A robot arm's harness rises through the hollow input of its base gear unit, which spins at about 4,000 rpm. This part keeps the two apart. Datum: the gear unit's upper end face, axis vertical.

- It is held on that face, which has three M3 threads, 6.5 deep, evenly spaced on a 52 mm circle. Above the face there is room 85 mm across.
- The spinning bore is 29 mm, from 1 to 65 mm below the datum. Below that it widens to 41.7 mm, and ends 69 mm below the datum. Four M3 screw heads spin in the wide part, down to 68 mm, and leave 30 mm free between them.
- The harness is a bundle 16 mm across, of loose cores and air tubes. It twists up to 170° each way and slides at the lower end.
- Dry, indoors, no lubrication.
- 300 a year.

The harness must slide over this part for years without grease, so it is acetal, turned from rod and drilled in a jig.

The tube is 27 mm outside, which leaves 1 mm all round in the 29 mm spinning bore. A wall of 1.5 mm gives a 24 mm passage, so the 16 mm bundle has 8 mm of play to twist in. The tube reaches 71 mm below the seat, which makes the sleeve 74 mm long in all; it passes the spinning screw heads with 1.5 mm to spare. It ends 3 mm past the heads and 2 mm past the end of the wide bore, so a line that bends out sharply there, even square to the axis, stays clear of both. A tube of 66 mm would cover the edge of the narrow bore, but would stop 2 mm short of the ends of the heads and 3 mm short of the end of the wide bore, where such a line could touch them. Both ends of the passage are chamfered where the lines bend out.

The flange is 60 mm across and 3 mm thick. An M3 head on the 52 mm circle reaches out to 26 + 2.75 = 28.75 mm, so it bears fully on the 30 mm radius. The three holes are plain 3.4 mm clearance holes.

The model, in FreeCAD:

```python
"""Base sleeve."""

import math
import FreeCAD as App
import Part
from FreeCAD import Vector

LEAD_IN = 0.5  # chamfer of seats and spigots
CLEARANCE = {3: 3.4}


def polar(r, angle):
    return r * math.cos(math.radians(angle)), r * math.sin(math.radians(angle))


def ring(d, count, start=0):
    return [polar(d / 2, start + 360 * k / count) for k in range(count)]


def turned(outline):
    """The solid of a closed (radius, z) outline."""
    points = [Vector(r, 0, z) for r, z in outline]
    face = Part.Face(Part.makePolygon(points + points[:1]))
    return face.revolve(Vector(0, 0, 0), Vector(0, 0, 1), 360)


UNIT_25_LENGTH = 46
J1_SLEEVE = (27, 24, UNIT_25_LENGTH + 28, 60, 3)  # outside, bore, length, flange and its thickness
J1_SLEEVE_BOLTS = ring(52, 3)

SLEEVE_OUTSIDE = [
    (J1_SLEEVE[0] / 2 - LEAD_IN, J1_SLEEVE[4] - J1_SLEEVE[2]),
    (J1_SLEEVE[0] / 2, J1_SLEEVE[4] - J1_SLEEVE[2] + LEAD_IN),
    (J1_SLEEVE[0] / 2, 0),
    (J1_SLEEVE[3] / 2, 0),
    (J1_SLEEVE[3] / 2, J1_SLEEVE[4]),
]
SLEEVE_INSIDE = [
    (J1_SLEEVE[1] / 2 + 0.5, J1_SLEEVE[4] - J1_SLEEVE[2]),
    (J1_SLEEVE[1] / 2, J1_SLEEVE[4] - J1_SLEEVE[2] + 1.5),
    (J1_SLEEVE[1] / 2, J1_SLEEVE[4] - 1.5),
    (J1_SLEEVE[1] / 2 + 1.5, J1_SLEEVE[4]),
]
SLEEVE_HOLES = [
    Part.makeCylinder(CLEARANCE[3] / 2, J1_SLEEVE[4] + 2, Vector(x, y, -1))
    for x, y in J1_SLEEVE_BOLTS
]

sleeve = turned(SLEEVE_OUTSIDE + SLEEVE_INSIDE[::-1])
sleeve = sleeve.cut(SLEEVE_HOLES)

result = sleeve
Part.show(result)
```
